A valve actuator counts the turns of its output shaft to know when to stop. The spindle takes that motion off the shaft's end and is also the pivot for the limit cams. Heights are from the shaft's top face.

The shaft has a 6 mm bore, 13 mm deep, and the spindle must turn with it. A plastic wheel with 88 teeth of module 0.6 stands beside it, 31.5 mm from the axis, with its face from 4 to 7 mm high. It should make 17/88 of a turn for each turn of the shaft.

Above 9 mm comes the cam sleeve: 6 mm bore, 33 mm long, brass. It turns freely on the spindle, only 296° while the shaft makes 22 turns, and must not lift off. The position dial around the sleeve's top has a 10 mm hole, and its face is at 45 mm. Nothing may stand above that.

The shaft turns at 10 rpm and the counter's load is slight. 2,000 a year are needed.

Pinion and pivot share one axis, so I turn both from one bar. Stainless 303 cuts freely and doesn't rust under the sleeve.

The foot is 12 mm long and 6.03 mm thick, a press fit in the 6 mm bore. The slight load needs no key. A tapered tip starts it straight.

The pinion has 17 teeth of module 0.6, which with the 88-tooth wheel gives (17 + 88) × 0.3 = 31.5 mm. The teeth run from the shaft's face up to 9 mm. That covers the wheel's face with 2 mm or more to spare at each end, and the pinion's upper end is the ledge on which the sleeve stands.

Above it the pivot is 5.94 mm thick, so the sleeve turns with 0.06 mm of play. A groove 4 mm in diameter, 33.2 mm above the ledge, takes a retaining clip and leaves the sleeve 0.2 mm of end float. Clip and tip lie within the dial's hole, and the spindle ends at 44.7 mm, just below the dial's face.

CAD program (FreeCAD, mm):

```python
"""Counter spindle."""

import FreeCAD as App
import Part
from FreeCAD import Vector
from math import acos, cos, degrees, pi, radians, sin, tan

DECK_Z = 43
COUNT_M = 0.6
COUNT_PINION = 17
COUNT_LASH = 0.12
SPINDLE_D = 6
SLEEVE_Z = 53
SLEEVE_L = 33


def polar(r, angle):
    return Vector(r * cos(radians(angle)), r * sin(radians(angle)), 0)


def turned(outside):
    """A round piece from its outside, listed upward."""
    profile = outside + [(0, outside[-1][1]), (0, outside[0][1]), outside[0]]
    section = Part.Face(Part.makePolygon([Vector(r, 0, z) for r, z in profile]))
    return section.revolve(Vector(0, 0, 0), Vector(0, 0, 1), 360)


def toothed(module, teeth, backlash):
    """Outline of a 20 degree involute gear, a tooth on +X."""
    pitch, step = module * teeth / 2, 360 / teeth
    base, root, tip = pitch * cos(radians(20)), pitch - 1.25 * module, pitch + module

    def involute(r):
        return tan(acos(base / r)) - acos(base / r)

    def flank(r, side, turn=0):
        return polar(r, turn + side * degrees((pi * module / 2 - backlash) / (2 * pitch) + involute(pitch) - involute(max(r, base))))

    start = max(base, root)

    def flank_edges(side):
        """Edges of one side of the tooth, from root to tip."""
        edges = []
        if root < base:
            edges.append(Part.LineSegment(flank(root, side), flank(base, side)).toShape())
        curve = Part.BSplineCurve()
        curve.interpolate([flank(start + (tip - start) * share, side) for share in (0, 0.15, 0.5, 1)])
        edges.append(curve.toShape())
        return edges

    tip_arc = Part.Arc(flank(tip, -1), polar(tip, 0), flank(tip, 1)).toShape()
    root_arc = Part.Arc(flank(root, 1), polar(root, step / 2), flank(root, -1, step)).toShape()
    tooth = flank_edges(-1) + [tip_arc] + flank_edges(1)[::-1] + [root_arc]
    return Part.Face(Part.Wire([edge.rotated(Vector(0, 0, 0), Vector(0, 0, 1), k * step) for k in range(teeth) for edge in tooth]))


OUTPUT_TOP = DECK_Z + 1
SPINDLE_FOOT = 12
SPINDLE_GEAR = SLEEVE_Z - OUTPUT_TOP
SPINDLE_CLIP = (4, SPINDLE_GEAR + SLEEVE_L + 0.2, 0.75)  # DIN 6799 groove
SPINDLE_OUT = [(SPINDLE_D / 2 - 0.3, -SPINDLE_FOOT), (SPINDLE_D / 2 + 0.015, 1 - SPINDLE_FOOT), (SPINDLE_D / 2 + 0.015, 0), (4, 0), (4, SPINDLE_GEAR),
               (SPINDLE_D / 2 - 0.03, SPINDLE_GEAR), (SPINDLE_D / 2 - 0.03, SPINDLE_CLIP[1] + 2), (SPINDLE_D / 2 - 0.5, SPINDLE_CLIP[1] + 2.5)]


def ring(bore, outside, height):
    return Part.makeCylinder(outside / 2, height).cut(Part.makeCylinder(bore / 2, height))


spindle = turned(SPINDLE_OUT)
spindle = spindle.fuse(toothed(COUNT_M, COUNT_PINION, COUNT_LASH).extrude(Vector(0, 0, SPINDLE_GEAR))).removeSplitter()
spindle = spindle.cut(ring(SPINDLE_CLIP[0], 10, SPINDLE_CLIP[2]).translated(Vector(0, 0, SPINDLE_CLIP[1])))

result = spindle
Part.show(result)
```
